Each end of a servo motor's stator tooth needs a former that insulates the steel and shapes the coil's turns, and at the rear also carries a ring-shaped connection board, 61 to 111 mm across. Measured from the core's end face and the motor's axis, the tooth is 10 mm wide between radius 44.4 and 53.5, widens to an 18 mm shoe at the bore and has a 5 × 1.2 mm slot at radius 52.5; a 0.5 mm liner on each side stands 2 mm out of the core, and the 1.3 mm wire lies in up to five layers at 1.35 mm pitch, its first lead rising near radius 54 at the tooth's middle. An 84.8 mm rotor turns in the 86 mm bore, the winding may reach 155 °C, and 960,000 are used a year.

The wire pulls hard on a thin part that gets hot, so I mould it in PPS-GF40. One shape serves both ends of the tooth.

A foot 2.4 mm high lets the liners lap it, with 0.4 mm to spare. Above it the bobbin rises to 3.8 mm. It is 11 mm wide, level with the liners' outer faces, and its edges are rounded at 1.35 mm for the wire.

Five layers add 6.75 mm, so the coil tops out at 10.55 mm. The inner guide ends at 10.8 and holds the turns back from the rotor; its face stays 0.1 mm behind the bore. Two outer posts reach 11.8 mm and carry the board 1.25 mm above the coil. The 13.6 mm between them lets the first lead rise. A 3 mm blade in the core's slot locates the part until the coil holds it down, and a pocket cores out the bobbin.

CAD program (CadQuery, mm):

```python
"""Tooth insulator. Stands on the stack's end at z = 0: a rounded bobbin between an inner guide and two outer posts, on a foot that the liners lap."""

import cadquery as cq

STATOR_BORE = 86
TOOTH_W = 10
SHOE_W = 18
SHOE_BACK = 44.4
KEY_SLOT, KEY_SLOT_AT = (5, 1.2), 52.5
WIRE_PITCH = 1.35
ROWS = 6
LINER_T = 0.5  # the thinnest channel that can be drawn; creased film is half as thick
REBATE_H = 2.4
BOBBIN_H = 3.8
GUIDE_H = 11.8
GUIDE_R = 56
GUIDE_GAP = 13.6
YOKE_FACE = SHOE_BACK + 2 * LINER_T + ROWS * WIRE_PITCH


def level(z):
    return cq.Workplane("XY", origin=(0, 0, z))


def under(x, z):
    """The workplane at x and z, facing down toward the core. Its y runs the other way."""
    return cq.Workplane(cq.Plane(origin=(x, 0, z), xDir=(1, 0, 0), normal=(0, 0, -1)))


half, inner, outer = TOOTH_W / 2 + LINER_T, SHOE_BACK + LINER_T - 0.05, YOKE_FACE - LINER_T + 0.05
guide = (
    cq.Sketch()
    .push([(inner - 2, 0)])
    .rect(4, SHOE_W)
    .reset()
    .vertices()
    .fillet(0.4)
    .reset()
    .circle(STATOR_BORE / 2 + 0.1, mode="s")
)
sill = (
    cq.Sketch()
    .push([(outer + 2.5, 0)])
    .rect(5, 25)
    .reset()
    .circle(GUIDE_R, mode="i")
)

# foot
web = cq.Workplane("XY", origin=(inner - 1, 0, 0)).box(
    outer - inner + 2, TOOTH_W, REBATE_H, centered=(False, True, False)
)
slots = (
    cq.Workplane("XY")
    .pushPoints([((SHOE_BACK + YOKE_FACE) / 2, y) for y in (-TOOTH_W / 2 - 10, TOOTH_W / 2 + 10)])
    .rect(YOKE_FACE - SHOE_BACK + 0.06, 20.06)
    .extrude(REBATE_H)
    .edges("|Z")
    .fillet(0.5)
)
foot = level(0).placeSketch(guide, sill).extrude(REBATE_H).union(web).cut(slots)

# bobbin
bobbin = (
    cq.Workplane("YZ", origin=(inner - 0.6, 0, 0))
    .polyline([(-half, REBATE_H), (half, REBATE_H), (half - 0.03, BOBBIN_H), (-half + 0.03, BOBBIN_H)])
    .close()
    .extrude(outer - inner + 1.2)
    .edges("|X and >Z")
    .fillet(1.35)
)

inner_guide = level(REBATE_H).placeSketch(guide).extrude(GUIDE_H - REBATE_H - 1, taper=0.6)

# the posts that carry the board
posts = (
    level(REBATE_H)
    .placeSketch(sill.copy().rect(2 * STATOR_BORE, GUIDE_GAP, mode="s"))
    .extrude(GUIDE_H - REBATE_H, taper=0.6)
)

pocket = (
    under((inner + outer) / 2, BOBBIN_H)
    .placeSketch(cq.Sketch().rect(6, 6.5).vertices().fillet(1).reset())
    .extrude(BOBBIN_H - 1.5, taper=3)
)

# blade
blade = under(KEY_SLOT_AT, 0).slot2D(KEY_SLOT[0] - 0.04, KEY_SLOT[1] - 0.04).extrude(3, taper=1)

result = foot.union(bobbin).union(inner_guide).union(posts).cut(pocket).union(blade)
```
